Electric pins pass from a sealed pod into an open motor above it, across a gap that rain can reach. Each pin needs something to seal and insulate it there.
- The pin is 3.5 mm across.
- The pod's roof has a 5 mm hole, 2.2 mm deep.
- The motor's floor lies 3.0 mm above the roof. It has a 5 mm hole in line, 1.2 mm deep.
- Screws pull the motor down to that gap, and the part must seal on both faces without further work.
- The pin is at up to 50 V and must not touch the metal round it. The motor's floor may reach 120 °C.
- Neighbouring pins are 10.7 mm apart.
- Eight go into each aircraft arm: 4,000 a year.

Silicone stands 120 °C, insulates, and stays soft enough to seal under light pressure. At 4,000 a year a simple shut mould pays.

The shape is a grommet. Its middle is 6.4 mm across and 3.6 mm high when free. The 3.0 mm gap squeezes it by a sixth, so it presses on both the pod and the motor with no adhesive. A 5 mm spigot at each end lines its hole to within 0.3 mm of the far side, which keeps the pin clear of the metal.

The bore is 3.3 mm for a 3.5 mm pin. It grips at once, and the squeeze closes it further. The mould parts at the lower shoulder, and a core forms the bore.

The model, in FreeCAD:

```python
"""Lead bush. A grommet, drawn free; squeezed by a sixth between motor and pod, it seals on both and closes on its pin."""

import FreeCAD as App
import Part
from FreeCAD import Vector

POD_TOP_Z = 22.5
FLOOR_Z = 20.3
BASE_Z = 25.5
BASE_FLOOR_Z = 26.7
BUSH_D, BUSH_HOLE, BUSH_BORE, BUSH_SQUEEZE = 6.4, 5, 3.3, 0.3  # the squeeze is at each face


def half_section(*corners):
    """A face in XZ from (radius, height) corners, to revolve."""
    points = [Vector(r, 0, z) for r, z in corners]
    return Part.Face(Part.makePolygon(points + points[:1]))


def bush_corners():
    bore, spigot, body = BUSH_BORE / 2, BUSH_HOLE / 2, BUSH_D / 2
    low, under, over, high = FLOOR_Z - POD_TOP_Z, -BUSH_SQUEEZE, BASE_Z - POD_TOP_Z + BUSH_SQUEEZE, BASE_FLOOR_Z - POD_TOP_Z
    return [(bore, low), (spigot, low), (spigot, under), (body, under), (body, over), (spigot, over), (spigot, high), (bore, high)]


bush = half_section(*bush_corners()).revolve(Vector(0, 0, 0), Vector(0, 0, 1), 360)

result = bush
Part.show(result)
```
